This arm joins a drive wheel and a caster so that both stay on an uneven floor under a 600 kg lifting vehicle. The datum is its pivot axis, which lies across the vehicle.
- Pivot: a pin with a 25 mm middle, to be held fast in the arm, between two bush flanges 15.9 mm apart.
- Wheel reducer: axis 180 mm ahead and 15 mm up; 66 mm pilot, four M8 threads on a 92 mm circle, on the arm's inboard face.
- Caster: swivel axis 175 mm behind and 61 mm inboard; its wheel trails by 28 mm. It hangs on a pad whose top is 34.6 mm up.
- Stops: 30 mm buffers 85 mm ahead and behind, their tops 31 mm below the pivot, reached at 2.5° of swing.
- Room: floor plate 41 mm below, open for 62 mm ahead of and behind the wheel's axis, where the arm may dip into it; a tray 99 mm above.
- Loads: up to about 1.8 kN on the wheel, 39 mm outboard; 87 N m peak drive torque; about 2.6 kN up on the caster when it rolls onto a 10 mm sill.
- 600 a year.

Everything here lies nearly in one upright plane, so a single plate does the job. It is laser cut from S355 and faced to 15.5 mm, which leaves 0.2 mm to each bush flange. The pivot bore and reducer seat are finished in the same set-up, so the wheel's axis stays parallel to the pivot.

The sill blow decides the tail. The arm must rise over the caster pad, and the neck there is about 35 mm deep with a 20 mm inner corner. The upward force alone gives 2.6 kN x 92 mm / 3,110 mm³ = 77 MPa. The caster's offset and the backward push add twist; I estimate 234 MPa in all, against a yield of 355 MPa, still to be tested.

The underside is a shallow vee of 2.5° each way, so it lands flat on a buffer at full swing. A boss of 56 mm radius surrounds the reducer's screws.

The part in build123d (millimetres):

```python
"""Rocker, drawn lying flat. Its origin is the pivot, whose axis is z; x is ahead and y is up."""

import math
from build123d import *

def sin(degrees):
    return math.sin(math.radians(degrees))


def cos(degrees):
    return math.cos(math.radians(degrees))


def polar(radius, degrees):
    return radius * cos(degrees), radius * sin(degrees)


def bolt_circle(diameter, count, first=0):
    return [polar(diameter / 2, first + 360 * k / count) for k in range(count)]


FLOOR = 7.94
PAD = 9.53
PLATE = 15.5  # the arm is faced to this, so that its end play doesn't hang on the rolling mill
LEAD_IN = 0.5  # chamfer on bores
CLEAR = {3: 3.4, 4: 4.5, 5: 5.5, 6: 6.6, 8: 9, 10: 11, 12: 13}
FLOOR_Z = 26
FLOOR_TOP = FLOOR_Z + FLOOR
WHEEL_R = 90
PIVOT_X = -180
SEAT_H = 41
SWING = 2.5
PIVOT_Z = FLOOR_TOP + SEAT_H
PIVOT_COLLAR = 25
SWING_BUFFER = (30, 10)
BUFFER_AT = 85
REAR_CASTER_X = -355
CASTER_H = 100
ROCKER_BACK, ROCKER_NECK = (40, 27), (130, 78)  # out from the pivot and over it; the neck is deep, for the caster's blow on a sill
ARM_TIP, ARM_FILLET = (34, 6), 20  # an arm's end, past the caster's axis and over its pad, and its corners
ARM_NOSE_R = 56  # the boss round the reducer
WHEEL_BOX = dict(side=88, depth=84, drop=42, reach=108, pilot=66, thread=8, bolts=bolt_circle(92, 4, 45), core=36)


def drill(places, diameter, depth=30):
    """Through holes, depth / 2 to each side of their places."""
    with Locations(*places):
        Cylinder(diameter / 2, depth, mode=Mode.SUBTRACT)


def bore(points, diameter, top=PLATE / 2, lead_in=LEAD_IN):
    """Fitted holes through a plate, with a lead-in on top."""
    with Locations(*[(x, y, top) for x, y in points]):
        CounterSinkHole(diameter / 2, diameter / 2 + lead_in, 2 * PLATE, 90)


def vertices_at(sketch, points):
    return [v for v in sketch.vertices() if any(math.dist((v.X, v.Y), p) < 0.01 for p in points)]


def shifted(points, by):
    return [(x + by[0], y + by[1]) for x, y in points]


def belly(x):
    """A point of a rocker's underside: a shallow vee, which lands flat on a buffer at full swing."""
    return x, (abs(x) * sin(SWING) - SEAT_H + SWING_BUFFER[1]) / cos(SWING)


def arm_tail(side, caster, heel, neck, back):
    """From the heel behind the buffer out over the caster pad and back."""
    seat, length = CASTER_H + PAD - PIVOT_Z, caster + ARM_TIP[0]
    return [(side * x, y) for x, y in (heel, (heel[0] + 10, seat), (length, seat), (length, seat + ARM_TIP[1]), neck, back)]


ROCKER_WHEEL = (-PIVOT_X, WHEEL_R - PIVOT_Z)
ROCKER_BOLTS = shifted(WHEEL_BOX["bolts"], ROCKER_WHEEL)

tail = arm_tail(-1, PIVOT_X - REAR_CASTER_X, belly(BUFFER_AT + SWING_BUFFER[0] / 2 + 2), ROCKER_NECK, ROCKER_BACK)
with BuildPart() as rocker:
    with BuildSketch() as outline:
        Polygon(*tail[::-1], belly(0), belly(ROCKER_WHEEL[0]), ROCKER_WHEEL, ROCKER_BACK, align=None)
        with Locations(ROCKER_WHEEL):
            Circle(ARM_NOSE_R)
        waist = outline.vertices().sort_by_distance((ROCKER_WHEEL[0] - ARM_NOSE_R, ROCKER_BACK[1]))[0]
        fillet([waist, *vertices_at(outline, tail[1::3] + [tail[5], ROCKER_BACK])], ARM_FILLET)
    extrude(amount=PLATE / 2, both=True)
    bore([(0, 0)], PIVOT_COLLAR)
    bore([ROCKER_WHEEL], WHEEL_BOX["pilot"])
    drill(ROCKER_BOLTS, CLEAR[8])

result = rocker.part
```
